Design the hub of a 56 mm wheel for a bolt-together robot. Pupils fit and remove it with a cross-head screwdriver. Distances run outward from the wheel's inner face.

- Tyre: rubber, 16 mm wide, bore moulded at 45.8 mm, with a groove at mid-width, 0.4 mm deep and 1.1 mm wide. It must stay on without glue.
- Shaft: 5.95 mm, ending at 6.5, with two flats 4.8 mm apart from 2.6 to its end, and tapped M3, 4.5 mm deep.
- Screw: M3 × 5, head 6.3 mm across and 1.9 mm high.
- The gearbox nose, 12.4 mm in diameter, reaches in to 2.5.
- Torque 0.13 N m with the wheel blocked; 2 N of weight.
- Nothing should stick out beyond the tyre's outer face.
- 20,000 a year.

I mould the hub in ABS as a 46.6 mm rim with a 2 mm face, open toward the gearbox. The tyre stays stretched by 0.8 mm in diameter at the rim's edges, and a 0.4 mm bead in the middle of the rim holds it. To go on over the bead, 47.7 mm across, it stretches by 1.9 mm. The mould parts and is gated on that bead, where the tyre hides the marks.

A boss with a double-flat socket, 3.5 mm long, takes the torque. The pressure peaks at about 130 / (2 × 3.5 × 1.76² / 3) = 18 MPa, well below what ABS bears. The boss starts at 3.0, so it clears the gearbox nose by 0.5 mm.

A 1.8 mm web rests on the shaft's end, which leaves 3.2 mm of screw in the thread. The head lies in a recess 10 mm wide and 7.7 mm deep, far inside the tyre's face.

Six windows save material, and a rib 8 mm high stiffens each spoke between them.

The model, in FreeCAD:

```python
"""Hub."""

import FreeCAD as App
import Part
from FreeCAD import Vector
from math import cos, radians, sin, sqrt, tan

KIT_HOLE = 3.2
DRAFT = 1
CORE_DRAFT = 0.6
COVE = 0.3
SHAFT_D = 5.95
SHAFT_FLATS = 4.8
SHAFT_END_X = 50
WHEEL_X = 43.5
WHEEL_W = 16
HUB_R, HUB_WALL, HUB_FACE_T = 23.3, 1.5, 2
BEAD_H, BEAD_W = 0.4, 1.1
SPOKES, WINDOW_OUT, WINDOW_TIP, WINDOW_ANGLE, WINDOW_R = 6, 20, 9, 33, 2
SPOKE_HOLE_D, SPOKE_HOLE_AT, RECESS_D = 2.2, 10.3, 10
HUB_WEB_T, HUB_SOCKET_D, HUB_SOCKET_L, HUB_PLAY = 1.8, 9.4, 3.5, 0.12
HUB_RIB_T, HUB_RIB_H, HUB_RIB_FROM = 1.2, 8, 13


def lean(height, angle):
    """How far a drafted wall moves over its height."""
    return height * tan(radians(angle))


def double_d(diameter, across):
    """A round with two flats, which face along y."""
    r, y = diameter / 2, across / 2
    x = sqrt(r**2 - y**2)
    outline = [
        Part.Arc(Vector(x, -y, 0), Vector(r, 0, 0), Vector(x, y, 0)),
        Part.LineSegment(Vector(x, y, 0), Vector(-x, y, 0)),
        Part.Arc(Vector(-x, y, 0), Vector(-r, 0, 0), Vector(-x, -y, 0)),
        Part.LineSegment(Vector(-x, -y, 0), Vector(x, -y, 0)),
    ]
    return Part.Face(Part.Wire([c.toShape() for c in outline]))


def polar(shape, count, start_angle=0):
    """Copies of a shape, evenly spaced around the z axis."""
    return [shape.rotated(Vector(0, 0, 0), Vector(0, 0, 1), start_angle + i * 360 / count) for i in range(count)]


RIM_WAIST = HUB_R + lean((WHEEL_W - BEAD_W) / 2, DRAFT)
HUB_SEAT = SHAFT_END_X - WHEEL_X


def bead_outline(edge, waist):
    """A rim or a tyre's bore from the inner face to the outer, with the bead that keeps the tyre on."""
    low, high = (WHEEL_W - BEAD_W) / 2, (WHEEL_W + BEAD_W) / 2
    return [(edge, 0), (waist, low), (waist + BEAD_H, low + BEAD_H), (waist + BEAD_H, high - BEAD_H), (waist, high), (edge, WHEEL_W)]


under_face, floor = WHEEL_W - HUB_FACE_T, HUB_SEAT + HUB_WEB_T
recess, cup, rim = RECESS_D / 2, RECESS_D / 2 + HUB_WALL, HUB_R - HUB_WALL
socket = double_d(SHAFT_D + HUB_PLAY, SHAFT_FLATS + HUB_PLAY)

section = bead_outline(HUB_R, RIM_WAIST) + [
    (recess, WHEEL_W),
    (recess - lean(WHEEL_W - floor, DRAFT), floor),
    (KIT_HOLE / 2, floor),
    (KIT_HOLE / 2, HUB_SEAT - HUB_SOCKET_L),
    (HUB_SOCKET_D / 2, HUB_SEAT - HUB_SOCKET_L),
    (HUB_SOCKET_D / 2 + lean(HUB_SOCKET_L, DRAFT), HUB_SEAT),
    (cup - lean(under_face - HUB_SEAT, DRAFT), HUB_SEAT),
    (cup, under_face),
    (rim - lean(under_face, CORE_DRAFT), under_face),
    (rim, 0),
]
points = [Vector(x, 0, z) for x, z in section]
hub = Part.Face(Part.makePolygon(points + points[:1])).revolve(Vector(0, 0, 0), Vector(0, 0, 1), 360)
corners = [e for e in hub.Edges if isinstance(e.Curve, Part.Circle) and abs(e.CenterOfMass.z - under_face) < 0.01]
hub = hub.makeFillet(2 * COVE, corners)
hub = hub.cut(socket.extrude(Vector(0, 0, HUB_SEAT)))

# Six windows, one of them on +y
angle = radians(WINDOW_ANGLE)
side = sqrt(WINDOW_OUT**2 - (WINDOW_TIP * sin(angle))**2) - WINDOW_TIP * cos(angle)
x, y = WINDOW_TIP + side * cos(angle), side * sin(angle)
tip = Vector(WINDOW_TIP, 0, under_face)
right, left = Vector(x, -y, under_face), Vector(x, y, under_face)
outline = [
    Part.LineSegment(tip, right),
    Part.Arc(right, Vector(WINDOW_OUT, 0, under_face), left),
    Part.LineSegment(left, tip),
]
window = Part.Face(Part.Wire([c.toShape() for c in outline])).extrude(Vector(0, 0, HUB_FACE_T))
window = window.makeFillet(WINDOW_R, [e for e in window.Edges if e.BoundBox.ZLength > HUB_FACE_T / 2])
spoke_hole = Part.makeCylinder(SPOKE_HOLE_D / 2, HUB_FACE_T, Vector(SPOKE_HOLE_AT, 0, under_face))
hub = hub.cut(polar(window, SPOKES, 90) + polar(spoke_hole, SPOKES))

# A rib behind each spoke
rib = HUB_R - HUB_WALL / 2 - HUB_RIB_FROM
wires = []
for z, inset in ((under_face, 0), (under_face - HUB_RIB_H, lean(HUB_RIB_H, CORE_DRAFT))):
    x1, x2 = HUB_RIB_FROM + inset, HUB_RIB_FROM + rib - inset
    y = HUB_RIB_T / 2 - inset
    wires.append(Part.makePolygon([Vector(x1, -y, z), Vector(x2, -y, z), Vector(x2, y, z), Vector(x1, y, z), Vector(x1, -y, z)]))
hub = hub.fuse(polar(Part.makeLoft(wires, True, True), SPOKES)).removeSplitter()

result = hub
Part.show(result)
```
